Inside the soft tip of a robot's little finger, a stiff part must carry the load to the joint. From the joint pin (2 mm, between walls 11.4 mm apart), two side-by-side links with 3.6 mm between them hold a second 2 mm pin, 4.5 mm toward the palm and 2.6 mm up; a spring with 0.45 mm wire hooks on 2.3 mm toward the back and 3.0 mm down, with 7.5 N. The soft tip is 13.6 x 12.6 mm where it begins, 7 mm up on a plane tilted 22 degrees, higher on the palm side; it ends at 34 mm and must not pull off. A load of 20 N on the pad, 26 mm up, puts about 140 N into the links. 2,000 a year, partly exposed, indoors.

Three connections and a tilted face on so small a part would take many milling set-ups, so I mould it in 316 steel and ream the pin holes.

The hub is 11.2 mm wide, which leaves 0.1 mm beside each wall. A fin 3.4 mm thick fits between the links; 140 N on its pin make 140 / (2 x 3.4) = 21 MPa. A lug 1.3 mm thick with a 1 mm hole takes the spring.

An oval flange, 0.8 mm thick and 0.2 mm inside the rubber's edge, closes the soft tip at its tilted start. From it rises a stem 2.6 mm thick. At its lowest hole, 20 N bend it to about 40 MPa. Three 1.8 mm holes let the rubber flow through and lock. Above, the stem becomes a round-edged spoon about 7.5 mm wide, which supports the pad without a sharp edge and stops about 5 mm short of the rubber's end.

The model, in CadQuery:

```python
"""Short tip core."""

import math
import cadquery as cq


def polar(radius, degrees):
    turn = math.radians(degrees)
    return complex(radius * math.cos(turn), radius * math.sin(turn))


FREE = 2.03
EYE_R = 2.2
DRAFT = 0.6
TIP_PIN = polar(5.15, 150)
FIN = 1.7
LINK_EYE = 2
TIP_HUB, TIP_FLANGE, TIP_SLANT, TIP_BLADE = 5.6, 0.8, 22, 1.3
TIP_SPOON = [(0.15, 1, 1), (0.35, 3, 1.35), (0.85, 3.2, 1.2), (1.08, 1.7, 0.8)]  # share of the way from the knee, half width, half depth
TIP_KEY_D, TIP_KEYS = 1.8, (0.36, 0.64, 0.92)  # holes that the rubber flows through
TIP_ROWS = [  # z, middle y, half width, half depth
    (7, -0.2, 6.8, 6.3), (12.5, -0.4, 6.4, 5.7), (17, -0.7, 6, 5.3), (21.5, -1.7, 5.8, 5.4),
    (26, -2.7, 5.3, 4.9), (30, -3.5, 4.4, 3.9), (32.8, -4, 2.9, 2.5), (34, -4.2, 0.9, 0.8),
]
HOOK_HOLE, HOOK_LUG_R, HOOK_LUG_T = 1, 1.2, 1.3
TIP_HOOK = polar(3.8, -52)


def turned(point, degrees):
    return point * polar(1, degrees)


def angle(point):
    return math.degrees(math.atan2(point.imag, point.real))


def yz(point, *more):
    return (point.real, point.imag, *more)


def at(point, degrees=0):
    """The place at a linkage point, turned about its pin."""
    return cq.Location((0, *yz(point)), (degrees, 0, 0))


def aim(start, end):
    return at(start, angle(end - start) - 90)


def spot(place, *point):
    return (place * cq.Location(point)).toTuple()[0]


def outline(corners):
    """A profile drawn anticlockwise round corners (u, v) and circles (u, v, r); a negative r is a hollow."""
    circles = [(complex(*c[:2]), c[2] if len(c) > 2 else 0) for c in corners]
    pairs = list(zip(circles, circles[1:] + circles[:1]))
    normals = [turned((b - a) / abs(b - a), -math.degrees(math.acos((r - s) / abs(b - a)))) for (a, r), (b, s) in pairs]
    first, first_r = circles[0]
    profile = cq.Workplane("YZ").moveTo(*yz(first + first_r * normals[-1]))
    for k, ((a, r), (b, s)) in enumerate(pairs):
        before, after = normals[k - 1], normals[k]
        if r:
            sweep = angle(after / before) % math.copysign(360, r)
            profile = profile.threePointArc(yz(a + r * turned(before, sweep / 2)), yz(a + r * after))
        profile = profile.lineTo(*yz(b + s * after))
    return profile.close()


def full(turn, fullness):
    """A point of the unit oval: fullness 2 is a circle, 6 nearly a square."""
    u, v = math.cos(turn), math.sin(turn)
    radius = (abs(u) ** fullness + abs(v) ** fullness) ** (-1 / fullness)
    return radius * u, radius * v


def oval(place, half_u, half_v, fullness=2.4):
    points = [cq.Vector(half_u * u, half_v * v, 0) for u, v in (full((k + 1) * math.tau / 16, fullness) for k in range(16))]
    curve = cq.Edge.makeSpline(points, periodic=True, parameters=list(range(17)))
    ends = [0, curve.paramAt(1 / 3), curve.paramAt(2 / 3), 16]
    return cq.Wire.assembleEdges([curve.trim(a, b) for a, b in zip(ends, ends[1:])]).moved(place)


def tip_base():
    return cq.Location((0, TIP_ROWS[0][1], TIP_ROWS[0][0]), (-TIP_SLANT, 0, 0))


def flange(y):
    """The point (y, z) in the middle of the flange's thickness."""
    return spot(tip_base(), 0, y, -TIP_FLANGE / 2)[1:]


def tip_blade():
    """The bent blade that carries the rubber: a round-edged spoon under the pad, on a stem with holes that key it."""
    first, knee, end = TIP_ROWS[0], TIP_ROWS[2], TIP_ROWS[5]
    foot, knee, end = complex(first[1], first[0]), complex(knee[1] + 0.6, knee[0]), complex(end[1] + 1.2, end[0] - 2)
    stem = outline(
        [flange(-2.6), flange(2.4), yz(knee, 1.8), yz((knee + end) / 2, 0.8), yz(knee - 1.8 - 0.5j)]
    ).extrude(TIP_BLADE, both=True)
    spoon = cq.Solid.makeLoft(
        [oval(aim(knee, end) * cq.Location((0, 0, share * abs(end - knee))), *halves) for share, *halves in TIP_SPOON]
    )
    keys = (
        cq.Workplane("YZ", origin=(-2 * TIP_BLADE, 0, 0))
        .pushPoints([yz(foot + share * (knee - foot)) for share in TIP_KEYS])
        .circle(TIP_KEY_D / 2)
        .extrude(4 * TIP_BLADE)
    )
    return stem.union(cq.Workplane(obj=spoon)).cut(keys)


def tip_core_moulding():
    base, (half_width, half_depth) = tip_base(), TIP_ROWS[0][2:]
    plate = (
        cq.Workplane(cq.Plane(base))
        .add(oval(base, half_width - 0.2, half_depth - 0.2))
        .toPending()
        .extrude(-TIP_FLANGE)
    )
    hub = outline([(0, 0, EYE_R - 0.1), flange(1.2), flange(-1)]).extrude(TIP_HUB, both=True, taper=DRAFT)
    fin = outline([(0, -1.5), flange(0.5), flange(-3.5), yz(TIP_PIN, LINK_EYE)]).extrude(FIN, both=True)
    lug = outline([(0, 0, HOOK_LUG_R + 0.3), yz(TIP_HOOK, HOOK_LUG_R)]).extrude(HOOK_LUG_T / 2, both=True)
    return plate.union(hub).union(fin).union(lug).union(tip_blade())


across = cq.Workplane("YZ", origin=(-TIP_HUB - 1, 0, 0))
pin_holes = across.pushPoints([(0, 0), yz(TIP_PIN)]).circle(FREE / 2).extrude(2 * TIP_HUB + 2)
hook_hole = (
    cq.Workplane("YZ", origin=(-HOOK_LUG_T, 0, 0))
    .pushPoints([yz(TIP_HOOK)])
    .circle(HOOK_HOLE / 2)
    .extrude(2 * HOOK_LUG_T)
)

result = tip_core_moulding().cut(pin_holes).cut(hook_hole)
```
